Behind each ankle of a walking robot, two push rods work the foot through a cross shaft. Please design the support that carries this shaft on the foot plate.

- Shaft: 7.97 mm diameter, lying across the foot, 33 mm above the plate's top and 42 mm behind the ankle axis. It must neither turn nor slide.
- Foot plate: 4 mm thick, with two 5.5 mm holes straight below the shaft, 6.5 mm left and right of the midline.
- Room: another block ends 34 mm behind the ankle axis. The foot cover's opening ends at 50 mm behind, and 14 mm either side of the midline.
- Load: up to 640 N from each upright rod, rising to 785 N at 35 degrees of lean, 32.5 mm from the midline. The rods pull or push together or oppositely, and lean up to 35 degrees forward and 25 back.

Dry rooms, 60 a year.

I mill the post from 6061-T6 plate as one upright slab, 24 mm wide along the shaft and 14 mm thick, rounded about the bore. It leaves 1 mm to the block in front and 1 mm to the cover behind.

The 8 mm bore takes the shaft with 0.03 mm of play, and retaining compound locks it. A lead-in at one end helps it in.

Two M5 threads, 11 mm deep, take screws from under the plate. Three cases load the base:
- Rods opposed: 2 × 640 × 0.0325 = 42 N m. Over a 24 mm wide base that is about 31 MPa, and about 2 kN on one screw.
- Rods together at 35 degrees: 2 × 785 × sin 35° × 0.033 = 30 N m across the 14 mm thickness, about 40 MPa beside the dowel holes.
- Rods opposed at 35 degrees: 2 × 785 × sin 35° × 0.0325 = 29 N m, which twist the post about the vertical, with about 26 MPa of shear.

All are low for this alloy. But the screws alone don't hold the twist: at 7 kN each and a friction of 0.15 they grip about 15 N m, and beyond that the post would turn by the play in the plate's holes, about 2 degrees each way. So its base has two 3 mm dowel holes, 7.5 mm deep, 4 mm in front of and behind the middle. Hardened 3 x 10 mm dowels, pressed 6 mm in, take the twist, at 3.7 kN each even without the screws' grip. They stand 4 mm out, and I ask the plate's designer for two 3.03 mm through holes to match; the post can't be fitted without them.

The model, in CadQuery:

```python
"""Rod post. About the rod shaft, x down to the foot plate."""

import cadquery as cq

ANKLE_Z = 45
LEAD_IN = 0.5
PITCH = {2: 0.4, 2.5: 0.45, 3: 0.5, 4: 0.7, 5: 0.8, 6: 1}


def both(*points):
    """Each point and its mirror image in the first coordinate."""
    return [(s * a, b) for a, b in points for s in (1, -1)]


ROD_POST = dict(half=12, t=14, screws=both((6.5, 0)), dowels=[(0, 4), (0, -4)], shaft=8)
FOOT_T, TRAY_T, SOLE_T = 4, 6.5, 1.5
FOOT_TOP = FOOT_T + TRAY_T + SOLE_T - ANKLE_Z


def tap(body, points, size, depth):
    """Blind tapped holes: the core hole goes three pitches deeper."""
    return (
        body.pushPoints(points)
        .hole(size, depth)
        .pushPoints(points)
        .hole(round(size - PITCH[size], 2), depth + 3 * PITCH[size])
    )


p = ROD_POST
r, length = p["t"] / 2, -FOOT_TOP

part = (
    cq.Workplane("XY")
    .moveTo(0, r)
    .threePointArc((-r, 0), (0, -r))
    .lineTo(length, -r)
    .lineTo(length, r)
    .close()
    .extrude(p["half"], both=True)
    .faces(">Z")
    .workplane(origin=(0, 0, 0))
    .cskHole(p["shaft"], p["shaft"] + 2 * LEAD_IN, 90)
)

part = part.copyWorkplane(cq.Workplane("YZ", origin=(length, 0, 0)))
part = tap(part, [(y, x) for x, y in p["screws"]], 5, 11)
part = part.pushPoints([(y, x) for x, y in p["dowels"]]).hole(3, 7.5)  # for 3 x 10 dowels, pressed 6 mm in

result = part
```
